Job: turn a toy quadcopter's rotor shaft from a small motor pinion, and pass the propeller's lift into a fixed bush. Datum: underside of that bush, on the rotor axis, Z up, sizes in mm.

- Bush: bore 2, outside 4, edges chamfered 0.3. With the rotor at rest the gear must stand 0.3 below it; in flight it runs against it.
- Shaft: steel, 1.96 across, knurled over its last 5.2, lower end at Z −6.0. The gear sets the shaft's height, with no gauge at assembly.
- Pinion: 11 nylon teeth, module 0.3, 20°, profile shift +0.3, axis 11.58 away, from Z −2.7 to 0.1.
- Ratio 6:1.
- A fixed wall surrounds the gear at radius 11.
- Peak torque 7 mN·m, lift 0.42 N, speed up to 5,800 rpm.
- No grease. Low mass counts.
- 200,000 a year.

The bush and the pinion both rub on this gear without grease, which points to acetal. It is moulded with all its teeth in one mould half.

Six to one gives 66 teeth, with a profile shift of −0.3 to match the pinion. The tips reach 20.2 mm across, 0.9 mm inside the wall. At 9.9 mm pitch radius the peak tooth force is only 7 / 9.9 = 0.71 N, so a 2 mm face is enough. To save mass, the web is 1 mm thick with six 3 mm holes, inside a rim about 1 mm thick below the teeth.

The hub hangs below the web, because the bush leaves no room above. Its 1.92 mm bore is 5.7 mm deep, longer than the knurl. The bore is blind: the shaft is pressed home on a 1 mm floor, and that sets its height.

On top, a 3.4 mm face stands 0.1 mm proud of the web. Only this face meets the bush, inside the bush's chamfer.

The model, in build123d:

```python
"""Main gear. Heights count from the floor the toy stands on: the bush's underside, the brief's Z 0, is at Z 20.5 here."""

import math
from build123d import *

WALL = 1
DRAFT = 0.6
LEAD_IN = 0.3
PRESS = 0.04
MODULE = 0.3
GEAR_TEETH = 66
SHIFT = 0.3
BACKLASH = 0.06
PRESSURE = 20
GEAR_Z, GEAR_FACE, GEAR_RIM_IN, GEAR_WEB, GEAR_HUB_D = 18.1, 2, 8.4, 1, 4.2
GEAR_HOLES, GEAR_HOLE_AT, GEAR_HOLE_D = 6, 5.5, 3
DECK = 22
DECK_THICK = 1.2
BUSH_BORE = 2
BUSH_D = 4
BUSH_PROUD = 0.3
END_FLOAT = 0.3
LOWER_BUSH_Z = DECK - DECK_THICK - BUSH_PROUD
SHAFT_D = BUSH_BORE - 0.04
SHAFT_Z = 14.5


def tan(angle):
    return math.tan(math.radians(angle))


def polar(radius, angle):
    return radius * math.cos(math.radians(angle)), radius * math.sin(math.radians(angle))


def peg(d, z0, z1, at=(0, 0), angle=DRAFT):
    """A round boss or hole, d across at z0, that narrows toward z1 by the draft angle."""
    plane, high = Plane((*at, z0), z_dir=(0, 0, math.copysign(1, z1 - z0))), abs(z1 - z0)
    return Solid.make_cone(d / 2, d / 2 - high * tan(angle), high, plane) if angle else Solid.make_cylinder(d / 2, high, plane)


def prism(outline, z0, z1, angle=DRAFT):
    """The outline raised or sunk from z0 to z1, narrowing toward z1 by the draft angle."""
    way = Vector(0, 0, math.copysign(1, z1 - z0))
    solids = [Solid.extrude(Pos(0, 0, z0) * face, way * abs(z1 - z0)) for face in outline.faces()]
    if angle:
        solids = [s.draft([f for f in s.faces() if abs(f.normal_at().Z) < 0.5], Plane((0, 0, z0), z_dir=way), angle) for s in solids]
    return Compound(solids)


def gear_outline(teeth, shift):
    """Involute teeth, the first centred on +X."""
    pitch = MODULE * teeth / 2
    base, tip, root = pitch * math.cos(math.radians(PRESSURE)), pitch + MODULE * (0.95 + shift), pitch - MODULE * (1.25 - shift)
    involute = lambda r: math.degrees(math.tan(a := math.acos(min(base / r, 1))) - a)
    thick = MODULE * (math.pi / 2 + 2 * shift * tan(PRESSURE)) - BACKLASH / 2
    half = lambda r: math.degrees(thick / 2 / pitch) + involute(pitch) - involute(r)
    flank, step = [root, (max(root, base) + tip) / 2, tip], 360 / teeth
    with BuildSketch() as outline:
        with BuildLine():
            for k in range(teeth):
                rising, falling = ([polar(r, k * step + side * half(r)) for r in flank] for side in (-1, 1))
                ThreePointArc(*rising)
                Line(rising[-1], falling[-1])
                ThreePointArc(*falling)
                Line(falling[0], polar(root, (k + 1) * step - half(root)))
        make_face()
    return outline.sketch


top = LOWER_BUSH_Z - END_FLOAT
with BuildPart() as gear:
    add(prism(gear_outline(GEAR_TEETH, -SHIFT), GEAR_Z, GEAR_Z + GEAR_FACE, 0))
    add(peg(2 * GEAR_RIM_IN, GEAR_Z, GEAR_Z + GEAR_FACE - GEAR_WEB, angle=5), mode=Mode.SUBTRACT)
    with PolarLocations(GEAR_HOLE_AT, GEAR_HOLES):
        add(peg(GEAR_HOLE_D, GEAR_Z, top, angle=0), mode=Mode.SUBTRACT)
    add(peg(GEAR_HUB_D, GEAR_Z + GEAR_FACE, SHAFT_Z - WALL))
    add(peg(BUSH_D - 0.6, GEAR_Z + GEAR_FACE, top, angle=0))  # thrust face
    add(peg(SHAFT_D - PRESS, top, SHAFT_Z, angle=0), mode=Mode.SUBTRACT)  # blind: the shaft is pressed home on its floor
    add(peg(SHAFT_D + LEAD_IN, top, top - 0.4, angle=30), mode=Mode.SUBTRACT)

result = gear.part
```
